- Keeps two batteries, 12.4 kg together, in a combat robot that may land on its back.
- Datum: middle of the pair, at the level of the battery tops. They cover 76 mm fore and aft.
- At the front, a bar's top lies 7 mm above the datum, from 80 to 92 mm ahead. It has two M6 threads at 86 mm, 35 mm either side of the middle.
- At the rear, a fixed cross rail has its underside 11 mm above the datum, from 48 to 64 mm behind.
- The terminals, with their covers, start 64 mm either side of the middle.
- A firm foam pad, 10 mm thick when free, goes between clamp and batteries.
- Load: 690 N upward, spread over the pad.
- The batteries are changed between fights, and the rail stays in place.
- One a year, and light.

For a quick change, only one end should need screws. The rear end of the clamp hooks under the cross rail, and two M6 screws hold the front end to the bar.

The 4 mm between the bar's top and the rail's underside sets the thickness. A flat 4 mm sheet of 6061 fits with no bends, so it is simply laser cut. It runs from 70 mm behind the datum, 6 mm past the rail, to 95 mm ahead. Underneath, 7 mm remains for the foam, which is squeezed from 10 mm and holds the batteries firmly.

The width is 92 mm, which leaves 18 mm to the terminal covers on each side.

The middle is cut away to leave a frame 22 mm wide. Its two long sides carry the load over 142 mm: 690 x 142 / 8 = 12 N m on 117 mm3, or about 105 MPa. That is under half of yield. The corners are rounded to 9 mm, inside and out.

CAD program (OpenSCAD, mm):

```openscad
// Battery clamp. x runs forward from the datum; z = 0 is the clamp's underside, 7 mm above the datum.

$fn = 96;
eps = 0.01;

POCKET_R = 9;
BATTERY_W = 76;
PACKING_GAP = 4;
BAR_W = 12;
CHEEK_L = 190;
CLAMP_T = 4;
CLAMP_W = 92;
CLAMP_BAR = 22;
CLAMP_BACK = -70;
CLAMP_SCREW_Y = 35;
BAR_X = BATTERY_W + PACKING_GAP + BAR_W / 2;
CLEARANCE_M6 = 6.6;
SIDES = [-1, 1];

length = CHEEK_L / 2 - CLAMP_BACK;

module rounded_rectangle(l, w, r) {
    offset(r = r)
        square([l - 2 * r, w - 2 * r], center = true);
}

difference() {
    linear_extrude(height = CLAMP_T)
        translate([CLAMP_BACK + length / 2, 0])
            difference() {
                rounded_rectangle(length, CLAMP_W, POCKET_R);
                rounded_rectangle(length - 2 * CLAMP_BAR, CLAMP_W - 2 * CLAMP_BAR, POCKET_R);
            }

    for (s = SIDES)
        translate([BAR_X, s * CLAMP_SCREW_Y, -eps])
            cylinder(d = CLEARANCE_M6, h = CLAMP_T + 2 * eps);
}
```
